The last reducer of a palletising robot turns the tool disc. The disc is 270 mm across and must stand at least 20 mm clear of the reducer's face, so that long gripper bolts that come through it don't strike the reducer's fixed case. This part fills the gap.

- Reducer output, the datum: a face 88 mm across with a 25 mm centre bore, 5 deep; six M8 threads on a 42 mm circle; a 6 mm pin hole at 32 mm radius, at an angle midway between two of the threads.
- Tool disc: the same centre bore, screw circle and pin hole. Its screws pass through this part into the reducer.
- Load: 100 kg with its centre up to 292 mm from the reducer's face. An emergency stop throws it sideways with 37 m/s², which gives 1.1 kN m. Turning torque peaks at 200 N m.
- A gauge must be able to find the tool's zero angle on it.
- Need: 20 a year.

The sideways blow of 1.1 kN m sizes this part. The screws sit on a circle of only 42 mm, so the hub uses the reducer's whole face, 88 mm. Tipping over that rim, the blow pulls on average 1,100 / (6 × 0.044) = 4.2 kN on each M8. A smaller hub would shorten that lever.

It is a solid turned piece of C45, 26 mm long, which gives the bolts their 20 mm with some to spare. A 25 mm spigot, 4 mm high, stands at each end and centres the hub in the reducer and the disc on the hub.

Six 9 mm holes let one set of screws clamp disc, hub and reducer together, so no second bolt circle is needed. A reamed 6 mm hole takes a pin through all three and fixes the disc's angle. For the gauge there is a reamed 4 mm hole, 8 deep, in the rim.

CAD program (OpenSCAD, mm):

```openscad
// Tool hub.

$fn = 192;

MARK = [4, 8];  // diameter, depth
TOOL_HUB_D = 88;
TOOL_HUB_L = 26;
TOOL_PILOT = 25;
TOOL_PCD = 42;
TOOL_PIN_R = 32;
FIT = 0.04;
CLEARANCE = 9;  // M8
TOOL_PIN_D = 6;
TOOL_SPIGOT = 4;
eps = 0.5;

module hub_profile() {
    s = (TOOL_PILOT - FIT) / 2;
    r = TOOL_HUB_D / 2;
    top = TOOL_HUB_L;
    polygon([
        [0, -TOOL_SPIGOT], [s - 0.5, -TOOL_SPIGOT], [s, 0.5 - TOOL_SPIGOT], [s, 0],
        [r - 1, 0], [r, 1], [r, top - 1], [r - 1, top], [s, top],
        [s, top + TOOL_SPIGOT - 0.5], [s - 0.5, top + TOOL_SPIGOT], [0, top + TOOL_SPIGOT]
    ]);
}

module through_hole(d) {
    translate([0, 0, -eps])
        cylinder(d = d, h = TOOL_HUB_L + 2 * eps);
}

// Blind holes end in the drill's point.
module blind_hole(d, depth) {
    r = d / 2;
    rotate_extrude()
        polygon([[0, eps], [0, -depth - 0.6 * r], [r, -depth], [r, eps]]);
}

difference() {
    rotate_extrude()
        hub_profile();

    // Tool screws
    for (k = [0:5])
        rotate([0, 0, 30 + 60 * k])
            translate([TOOL_PCD / 2, 0, 0])
                through_hole(CLEARANCE);

    // Tool pin
    translate([TOOL_PIN_R, 0, 0])
        through_hole(TOOL_PIN_D);

    // A zero mark in the rim.
    translate([0, TOOL_HUB_D / 2, TOOL_HUB_L / 2])
        rotate([-90, 0, 0])
            blind_hole(MARK[0], MARK[1]);
}
```
